Twelve equal sectors, each with one tooth, form the stator ring of a small eight-pole motor. This sheet is one layer of one sector; the stack is 30 mm long. Radii are from the motor's axis.

- Housing: the closed ring measures 68.09 mm across for a shrink fit. A dowel 2.5 mm wide stands 1 mm into the 68 mm bore, at the middle of a sector's back.
- Rotor: 37 mm across, field at the stator's face up to about 1 T, 3,000 rpm.
- Coil: wound by machine on the single tooth, from radius 21.4 to 28.1. It is 10.9 mm wide at the inner end and 14.4 at the outer, over 0.93 mm of insulation.
- Sectors must find each other when closed into a ring. They are joined by seams on the outside, which may not stand proud.
- 14.4 million sheets a year.

The field goes through 200 cycles a second at full speed, so the iron is thin electrical steel, 0.5 mm M400-50A. At 14 million a year a fast press die makes it. Self-bonding strip leaves the die as finished packs.

The tooth gathers the field of a 9.95 mm pitch at the 38 mm bore. At 6 mm wide it carries about 1 x 9.95 / 6 = 1.7 T, near the useful limit of the steel. The yoke begins at radius 29, just outside the coil and its insulation, and is 5 mm deep behind the tooth, less the notch. Its inner face is flat, so toward the side edges it thins to 4 mm, and to 3.5 mm under the weld vee. The tip widens to 8.4 mm and leaves slot openings of about 1.5 mm.

One side edge has a bead of 0.8 mm radius and the other a groove 0.03 mm larger, so neighbours locate each other. Half a vee at each outer corner keeps the weld below the seat. A notch 2.7 mm wide and 1.2 deep in the back takes the dowel, and also the winder's clamp.

The part in CadQuery (millimetres):

```python
"""Stator lamination."""

from math import cos, degrees, radians, sin, sqrt, tan
import cadquery as cq

STATOR_DOWEL_D = 2.5
STATOR_SEAT_D = 68
SLOTS = 12
SHEET_T = 0.5
STATOR_D, STATOR_BORE = STATOR_SEAT_D + 0.09, 38  # shrink fit, still tight with the housing at 80 C
YOKE_Y, TOOTH_W, TIP_W, TIP_Y, BEAD_R, BEAD_AT_R = 29, 6, 8.4, 20.4, 0.8, 31.7
BACK_NOTCH, WELD_VEE = (STATOR_DOWEL_D + 0.2, 1.2), 0.5  # the notch takes the winder's clamp and the stator dowel; the vee keeps the weld under the seat


def polar(r, angle):
    return r * cos(radians(angle)), r * sin(radians(angle))


def segment():
    """One tooth with its share of the yoke: a bead on one edge, a groove in the other, half a weld vee at each."""
    half, back = 180 / SLOTS, STATOR_D / 2
    yoke_x, tip_y = YOKE_Y * tan(radians(half)), sqrt(STATOR_BORE**2 - TIP_W**2) / 2
    flank = [(TIP_W / 2, tip_y), (TIP_W / 2, tip_y + 0.8), (TOOTH_W / 2, TIP_Y), (TOOTH_W / 2, YOKE_Y), (yoke_x, YOKE_Y),
             polar(back - WELD_VEE, 90 - half), polar(back, 90 - half + degrees(WELD_VEE / back))]
    other_flank = [(-x, y) for x, y in flank[::-1]]
    tooth = (
        cq.Workplane("XY")
        .polyline(flank)
        .threePointArc((0, back), other_flank[0])
        .polyline(other_flank[1:], includeCurrent=True)
        .threePointArc((0, STATOR_BORE / 2), flank[0])
        .close()
        .extrude(SHEET_T)
        .edges("|Z")
        .filter(lambda e: abs(e.Center().x) < TIP_W / 2 + 0.01)
        .fillet(0.3)
    )
    bead = cq.Workplane("XY").moveTo(*polar(BEAD_AT_R, 90 + half)).circle(BEAD_R).extrude(SHEET_T)
    groove = cq.Workplane("XY").moveTo(*polar(BEAD_AT_R, 90 - half)).circle(BEAD_R + 0.03).extrude(SHEET_T)
    notch = (
        cq.Workplane("XY")
        .moveTo(0, back)
        .rect(BACK_NOTCH[0], 2 * BACK_NOTCH[1])
        .extrude(SHEET_T)
        .edges("|Z")
        .fillet(0.3)
    )
    return tooth.union(bead).cut(groove).cut(notch)


lamination = segment()

result = lamination
```
